Design the piece that joins a bolted column to the welded tube deck of a trolley. 300 a year.

Datum: the column's axis, at the deck's top face.

1. Above it stands the column's foot: a flange 370 across and 12 thick. It has eight 18 holes for M16 × 35 bolts on a 320 circle, the first at 22.5° from the trolley's cross axis. Each bolt has a 3 mm washer.
2. Below it lie deck tubes 40 wide: one along the cross axis through the centre, and two at right angles to it, centred 95 to each side.
3. The column brings a moment of 3.05 kN m from any direction.
4. The bolts must go in from above, with one spanner.
5. The piece stays on the deck for good; the column may come off.

With eight bolts on 320, the worst one pulls 4 × 3,050 / (8 × 0.32) = 4.8 kN. The bolts have to be worked from above. The axes of four of them also lie only 14 mm from a deck tube's side, which leaves no room for a socket on an M16 nut. So the piece itself carries the threads.

It is a ring laser-cut from 15 mm S235 plate, which gives nearly one diameter of thread. The bolts come out 5 below it, clear of the tubes.

The outside is 370, to match the flange. The 280 bore takes out about 7 kg of plate that carries nothing and leaves 12 of metal inside each hole. The ring is welded to the deck first. The eight M16 holes are drilled and tapped in a jig afterwards, so weld distortion doesn't shift them.

The part in CadQuery (millimetres):

```python
"""Column seat."""

import cadquery as cq

M16 = (16, 2)
SEAT_T, SEAT_BORE = 15, 280
FLANGE_D = 370
FOOT_CIRCLE, FOOT_BOLTS = 320, 8

result = (
    cq.Workplane("XY")
    .circle(FLANGE_D / 2)
    .circle(SEAT_BORE / 2)
    .extrude(SEAT_T)
    .faces(">Z")
    .workplane(origin=(0, 0, SEAT_T))
    .polarArray(FOOT_CIRCLE / 2, 180 / FOOT_BOLTS, 360, FOOT_BOLTS)
    .hole(M16[0])
)
```
